Behind the stacker's rear tower wall there are a belt pulley and a sensor that users shouldn't touch. We want a cover over them, 400 a year. It shares 45,000 euros of tooling money with the rest of the product.

Take the datum at the middle of the wall's lower edge, on its front face: x rearward, y across, z up, mm. The wall is 6 thick, 164 wide and 211.5 high, and its edges should be hidden too. M3 screws come through it from the front, with 30 mm spacers ending at x 36: y ±73 at z 115 and 204, and y 0 at z 204.

The deck below ends at x 64. The pulley reaches x 51 and z 15.5. The sensor lies at y 26, z 53 and ends at x 36; its lead bends out to about x 55 on its way down. The moving plate carrier comes through a door in the wall, as far as x 49 and up to z 22, between y -35 and 39.

Two 16 mm snap-in plugs go into the top at x 34, y 21 and 46. Expect wiping with 70% ethanol.

A closed hood over 200 mm high, with bosses inside, would take several folded pieces. Moulded in ABS it is one piece, and I shape it so that a plain two-half mould can make it.

The mould opens along x. The walls are 3 mm thick, and the sides, the top and the step all have 1 degree of draft that way. The bottom is open. The plug holes point across the opening direction and would need a side core, so they are drilled afterwards.

The tower is 49 mm deep. Up to z = 62 it steps out to 68 mm, which covers the end of the deck and gives the pulley, the carrier and the sensor's lead their room.

Five bosses meet the spacers at x = 36. They are only 10 mm long, so their core pins stay short. Each takes a brass M3 insert, and no screw shows from behind. The outside is painted; how the paint stands up to ethanol is to be tested.

CAD program (build123d, mm):

```python
"""Rear cover."""

from math import radians, tan
from build123d import *

WALL_T = 6
TOWER_H = 215
COVER_Y = 85.5
COVER_T = 3
DRAFT = 1
FRONT_BOSSES = [(y, z) for y in (-73, 73) for z in (115, 204)]
REAR_BOSSES = FRONT_BOSSES + [(0, 204)]
REAR_DEPTH, BUMP_DEPTH, BUMP_H, CAPS, CAP_HOLE, PILLAR_L = 49, 68, 62, [(34, 21), (34, 46)], 16, 30
CUT = Mode.SUBTRACT
X = Vector(1, 0, 0)
Z = Vector(0, 0, 1)


def outline(*corners, mode=Mode.ADD):
    """A polygon in the open sketch; a corner's third number is its radius."""
    anticlockwise = sum(a[0] * b[1] - a[1] * b[0] for a, b in zip(corners, corners[1:] + corners[:1])) > 0
    face = Face(Wire.make_polygon([c[:2] for c in corners[::1 if anticlockwise else -1]]))
    for x, y, r in (c for c in corners if c[2:] and c[2]):
        face = face.fillet_2d(r, [face.vertices().sort_by_distance((x, y, 0))[0]])
    add(face, mode=mode)


def mirrored(*half, flip=(1, -1)):
    """Corners, followed by their mirror images."""
    return [*half, *[(c[0] * flip[0], c[1] * flip[1], *c[2:]) for c in half[::-1]]]


def level(points, z):
    return [(x, y, z) for x, y in points]


def spots(points, way):
    """Places whose -z points along the way that a drill or screw goes in."""
    return [Location(Plane(p, z_dir=-way)) for p in points]


def disc(d, z0, z1, mode=Mode.ADD):
    with Locations((0, 0, (z0 + z1) / 2)):
        Cylinder(d / 2, abs(z1 - z0), mode=mode)


def holes(points, way, d, depth, counterbore=None, sink=0):
    with Locations(*spots(points, way)):
        disc(d, -depth, 0, CUT)
        if counterbore:
            disc(counterbore[0], -counterbore[1], 0, CUT)
        if sink:
            Cone(d / 2, sink / 2, (sink - d) / 2, align=(Align.CENTER, Align.CENTER, Align.MAX), mode=CUT)


SLOPE = tan(radians(DRAFT))


def rear_shape(inset=0):
    """The rear cover's skin, or its room: a tower with a step over the belt pulley."""
    depth, bump, top, y = REAR_DEPTH - inset, BUMP_DEPTH - inset, TOWER_H - inset, COVER_Y - inset
    with BuildPart() as shape:
        with BuildSketch(Plane.XZ):
            outline((0, -inset), (bump, bump * SLOPE - inset), (bump, BUMP_H - inset - (bump - depth) * SLOPE), (depth, BUMP_H - inset), (depth, top - depth * SLOPE), (0, top))
        extrude(amount=100, both=True)
        with BuildSketch(Plane.XY.offset(-5)):
            outline(*mirrored((0, y), (80, y - 80 * SLOPE)))
        extrude(amount=TOWER_H + 10, mode=Mode.INTERSECT)
        fillet([e for e in shape.edges() if e.center().X > 1 and e.center().Z > 5], 0.5 if inset else 2)
    return shape.part


def insert_bosses(side, points, start, length):
    """Cored bosses for M3 inserts, on the inside of the cover's face."""
    for y, z in points:
        foot = Plane((side * start, y, z), z_dir=X * side)
        extrude(Face(Wire.make_circle(4, foot)), length + 1.5, taper=-0.6)
        holes([foot.origin], X * side, 4, 5)
        extrude(Face(Wire.make_circle(1.95, foot)), length, taper=0.6, mode=CUT)


drilled = True

with BuildPart() as cover:
    add(rear_shape())
    add(rear_shape(COVER_T), mode=CUT)
    insert_bosses(1, REAR_BOSSES, WALL_T + PILLAR_L, REAR_DEPTH - COVER_T - WALL_T - PILLAR_L)
    if drilled:
        holes(level(CAPS, TOWER_H), -Z, CAP_HOLE, COVER_T + 2)

result = cover.part
```
